Design the link between a robot's forked arm and its tool flange. Datum is the wrist centre: x to the tool, y left, bending about y by ±135 degrees.

Left: the reducer's output face at y = 36, a 38 mm hub with six M5 threads on a 27 mm circle; its fixed case, 63 mm across, reaches in to y = 40, and the fixed fork begins at y = 50. Right: the fork is at y = −60.5, and a bearing cartridge enters, 38 mm across, flanged at y = −57.5 with four M3 on a 46 mm circle; a 38 × 4 mm sealing cap closes its bore toward the hoses.

Front: a bearing 86 mm across from x = 72, held by a 114 mm ring at x = 74 with seven M4 screws on a 98 mm circle, at 0, 60, 120, 152, 208, 240 and 300 degrees from y toward z; behind it a 76 mm gear at x = 60 to 72 and a 63 × 5 seal. A 21 mm shaft sleeve lies along x at y = −43.5, from x = 17 to 56.5. It is eccentric, with its outside centred at z = 0.15; it is turned to set the gear's backlash, and an M6 set screw from above at x = 35 locks it.

Hoses need 50 mm through the middle. Bending peaks at 56 N m. Greased gears, coolant mist. 1,200 yearly.

Hoses through the middle and drives at both sides give the shape: a drum in front with two ears behind, and an open 52 mm gap between them.

The right ear is 31.5 mm thick, because the shaft sleeve runs inside it. The left one needs only 21. Both stay 3 mm clear of the fork.

The drum is 114 mm across, like its front ring, which leaves 14 mm of wall round the bearing, and 3 mm outside the shaft sleeve's bore. Behind the bearing, an 80 mm room takes the gear and a stepped bore the seal.

Six M5 screws pull the left ear onto the reducer's hub. At 6 kN each and a friction of 0.15 they hold 73 N m against 56. A key reaches them through the right ear's 38 mm bore.

A356 is cast in a gravity die; a sand core forms the gap and the drum's bore. After T6 it is milled from five sides. A nipple hole, a drilled way to the bevel room and a plug hole let grease through.

The part in CadQuery (millimetres):

```python
"""Wrist body."""

import math
import cadquery as cq


def ring(count, circle, start=0):
    """Spots on a bolt circle."""
    turns = [math.radians(start + k * 360 / count) for k in range(count)]
    return [(circle / 2 * math.cos(t), circle / 2 * math.sin(t)) for t in turns]


def polar(radius, angle):
    return ring(1, 2 * radius, angle)[0]


def oblong(a0, a1, b0, b1, r):
    return [(a0 + r, b0 + r, r), (a1 - r, b0 + r, r), (a1 - r, b1 - r, r), (a0 + r, b1 - r, r)]


def grown(outline, by):
    return [(a, b, r + by) for a, b, r in outline]


ORIGIN = (0, 0)
DRAFT, SEAM = 2, 37
DRILL_POINT = math.tan(math.radians(20))
PITCH = {3: 0.5, 4: 0.7}
CLEAR = {5: 5.5}
COUNTERBORE = {5: 9.5}
FIT = 0.5
HOME_PIN = 6  # with a joint at zero, a gauge pin of this size lies in a notch of each of its two links
SEALING_CAP = (38, 4)
WAVE_PILOT = 63
WAVE_HUB = 38
WAVE_HUB_CIRCLE = 27
WAVE_OUT = 24
THROW = 0.15
BEND_SEAT = 60
BEND_HOME = 59
WRIST_R = 57
WRIST_BACK = 46
WRIST_FRONT = 74
EAR_R, ACCESS_FACE = 46, -43
EAR = [(0, 0, EAR_R), (58, -18, 10), (58, 18, 10)]
EAR_IN, EAR_LEFT, EAR_RIGHT, CARTRIDGE_FACE = 26, 47, -59.5, -57.5  # the right ear is milled down to CARTRIDGE_FACE, the left one's face stays as cast; both are then 3 clear of the fork
BEND_OUT = BEND_SEAT - WAVE_OUT
RING_TEETH = 75
LAY_TEETH = 12
LAYSHAFT = (-(RING_TEETH + LAY_TEETH) / 2, 0)
LAY_SLEEVE_D, LAY_SLEEVE_AT, LAY_SLEEVE_BACK = 21, (LAYSHAFT[0], THROW), 17
LAY_LOCK = (35, LAYSHAFT[0])
LAY_LOCK_FACE = 32
LAY_WAIST = 19.5
GEAR_ROOM = 57
BEVEL_ROOM = SEALING_CAP[0]
FLANGE_BEARING, FLANGE_BEARING_AT = (70, 86, 8), 72
NOSE_SCREWS, CARTRIDGE_SCREWS = [polar(49, angle) for angle in (0, 60, 120, 152, 208, 240, 300)], ring(4, 46, 45)
WRIST_NIPPLE, GREASE_WAY = (64, 0), (-33.5, -14)


def sheet(outline, level):
    """The wire of an outline across Y: its arcs, joined by straight tangents."""
    normals = []
    for (a, b, r), (c, d, s) in zip(outline, outline[1:] + outline[:1]):
        normals.append(math.atan2(d - b, c - a) - math.acos((r - s) / math.hypot(c - a, d - b)))
    arcs = []
    for k, (a, b, r) in enumerate(outline):
        sweep = (normals[k] - normals[k - 1]) % math.tau
        arcs.append([(a + r * math.cos(t), b + r * math.sin(t)) for t in (normals[k - 1] + sweep * f for f in (0, 0.5, 1))])
    wire = cq.Workplane("XZ", origin=(0, level, 0)).moveTo(*arcs[-1][2])
    for start, middle, end in arcs:
        wire = wire.lineTo(*start).threePointArc(middle, end)
    return wire.close().val()


def slab(outline, top, edge):
    """A cast block that narrows from its root to its top, where its edge is rounded."""
    narrowing = abs(top) * math.tan(math.radians(DRAFT))
    block = cq.Solid.makeLoft([sheet(outline, 0), sheet(grown(outline, -narrowing), top)], True)
    return cq.Workplane(obj=block).faces(">Y" if top > 0 else "<Y").edges().fillet(edge)


def turned(profile, plane, spots=(ORIGIN,)):
    """Bodies of revolution from corners (radius, level), the level being along the plane's normal."""
    body = (
        cq.Workplane("XZ")
        .polyline(profile)
        .close()
        .revolve(360, (0, 0, 0), (0, 1, 0))
        .rotate((0, 0, 0), (0, 0, 1), SEAM)
        .val()
    )
    return cq.Workplane(plane).pushPoints(list(spots)).eachpoint(lambda loc: body.moved(loc), True)


def tap_drill(size):
    return round(size - PITCH[size] + 0.01, 1)


def tapped(size, depth, level, plane, spots):
    """Blind threads, drilled three pitches deeper than the thread."""
    r, core, drilled = size / 2, tap_drill(size) / 2, depth + 3 * PITCH[size]
    steps = [(0, -1), (r, -1), (r, depth), (core, depth), (core, drilled), (0, drilled + core * DRILL_POINT)]
    return turned([(q, level - down) for q, down in steps], plane, spots)


# nose, its back face drafted a degree each way
nose = turned(
    [(0, WRIST_BACK - 2), (WRIST_R, WRIST_BACK - 2), (WRIST_R, WRIST_FRONT), (0, WRIST_FRONT)], "YZ"
).edges("%CIRCLE and <X").fillet(16)
back, fall = WRIST_BACK - 1, 200 * math.tan(math.radians(1.1))
gable = (
    cq.Workplane("XY")
    .polyline([(back + fall, -200), (back, 0), (back + fall, 200), (back - 12, 200), (back - 12, -200)])
    .close()
    .extrude(100, both=True)
)
body = nose.cut(gable)

# ears
body = body.union(slab(EAR, EAR_RIGHT, 5)).union(slab(EAR, EAR_LEFT, 5))

# grease boss
boss = oblong(55, 73, 40, WRIST_R + 5, 3)
body = body.union(slab(boss, -9, 2)).union(slab(boss, 9, 2))

# gap between the ears
gap_end = WRIST_BACK - 1.5
gap = (
    cq.Workplane("XY")
    .box(gap_end + 70, 2 * EAR_IN, 140)
    .edges("|Z")
    .fillet(5)
    .translate(((gap_end - 70) / 2, 0, 0))
)
body = body.cut(gap)

# right ear's milled face
body = body.cut(cq.Workplane("XZ", origin=(0, CARTRIDGE_FACE, 0)).rect(200, 200).extrude(5))

# gear room and bearing seats, from the cored hole to the front
flange_r = FLANGE_BEARING[1] / 2
body = body.cut(turned([
    (0, 30),
    (25, 30),
    (25, WRIST_BACK - 2),
    (28.5, WRIST_BACK - 2),
    (28.5, GEAR_ROOM - 7),
    (31.5, GEAR_ROOM - 7),
    (31.5, GEAR_ROOM - FIT),
    (31.5 + FIT, GEAR_ROOM),
    (40, GEAR_ROOM),
    (40, FLANGE_BEARING_AT),
    (flange_r, FLANGE_BEARING_AT),
    (flange_r, WRIST_FRONT - FIT),
    (flange_r + FIT, WRIST_FRONT),
    (flange_r + FIT, WRIST_FRONT + 1),
    (0, WRIST_FRONT + 1),
], "YZ"))

# layshaft sleeve
sleeve_r = LAY_SLEEVE_D / 2
body = body.cut(turned([
    (0, LAY_SLEEVE_BACK),
    (sleeve_r, LAY_SLEEVE_BACK),
    (sleeve_r, WRIST_FRONT - FIT),
    (sleeve_r + FIT, WRIST_FRONT),
    (sleeve_r + FIT, WRIST_FRONT + 1),
    (0, WRIST_FRONT + 1),
], "YZ", [LAY_SLEEVE_AT]))

# grease way and nose screws
body = body.cut(
    cq.Workplane("YZ", origin=(GEAR_ROOM + 1, 0, 0)).moveTo(*GREASE_WAY).circle(2.5).extrude(8 - (GEAR_ROOM + 1))
)
body = body.cut(tapped(4, 10, WRIST_FRONT, "YZ", NOSE_SCREWS))

# bevel room and cartridge screws in the right ear
bevel_r = BEVEL_ROOM / 2
body = body.cut(turned([
    (0, EAR_IN - 1),
    (bevel_r, EAR_IN - 1),
    (bevel_r, -CARTRIDGE_FACE - FIT),
    (bevel_r + FIT, -CARTRIDGE_FACE),
    (bevel_r + FIT, -CARTRIDGE_FACE + 1),
    (0, -CARTRIDGE_FACE + 1),
], "XZ"))
body = body.cut(tapped(3, 9, -CARTRIDGE_FACE, "XZ", CARTRIDGE_SCREWS))

# wave drive's seat and screws in the left ear
hub_r, pilot_r = WAVE_HUB / 2, (WAVE_PILOT + 3) / 2
body = body.cut(turned([
    (0, -BEND_OUT),
    (hub_r, -BEND_OUT),
    (hub_r, -BEND_OUT - 2 + FIT),
    (hub_r + FIT, -BEND_OUT - 2),
    (pilot_r, -BEND_OUT - 2),
    (pilot_r, -EAR_LEFT - 1),
    (0, -EAR_LEFT - 1),
], "XZ"))
body = body.cut(turned([
    (0, 1 - EAR_IN),
    (COUNTERBORE[5] / 2, 1 - EAR_IN),
    (COUNTERBORE[5] / 2, -EAR_IN - 5),
    (CLEAR[5] / 2, -EAR_IN - 5),
    (CLEAR[5] / 2, -BEND_OUT - 1),
    (0, -BEND_OUT - 1),
], "XZ", ring(6, WAVE_HUB_CIRCLE)))

# home notch
body = body.cut(
    cq.Workplane("XZ", origin=(0, WRIST_R + 1, 0)).moveTo(BEND_HOME, 0).circle(HOME_PIN / 2).extrude(4)
)

# layshaft access
body = body.cut(turned([
    (0, -EAR_R - 1),
    (9, -EAR_R - 1),
    (9, ACCESS_FACE),
    (8, ACCESS_FACE),
    (8, 4 - BEVEL_ROOM / 2),
    (0, 4 - BEVEL_ROOM / 2),
], "YZ", [LAYSHAFT]))

# layshaft lock screw
body = body.cut(turned([
    (0, LAY_WAIST / 2 - 1),
    (3, LAY_WAIST / 2 - 1),
    (3, LAY_LOCK_FACE),
    (4, LAY_LOCK_FACE),
    (4, LAY_LOCK_FACE + 9),
    (0, LAY_LOCK_FACE + 9),
], "XY", [LAY_LOCK]))

# grease nipple
nipple_face = WRIST_R + 4
body = body.cut(turned([
    (0, nipple_face - 23),
    (2.5, nipple_face - 23),
    (2.5, nipple_face - 8),
    (3, nipple_face - 8),
    (3, nipple_face),
    (5.5, nipple_face),
    (5.5, nipple_face + 2),
    (0, nipple_face + 2),
], "XY", [WRIST_NIPPLE]))

result = body
```
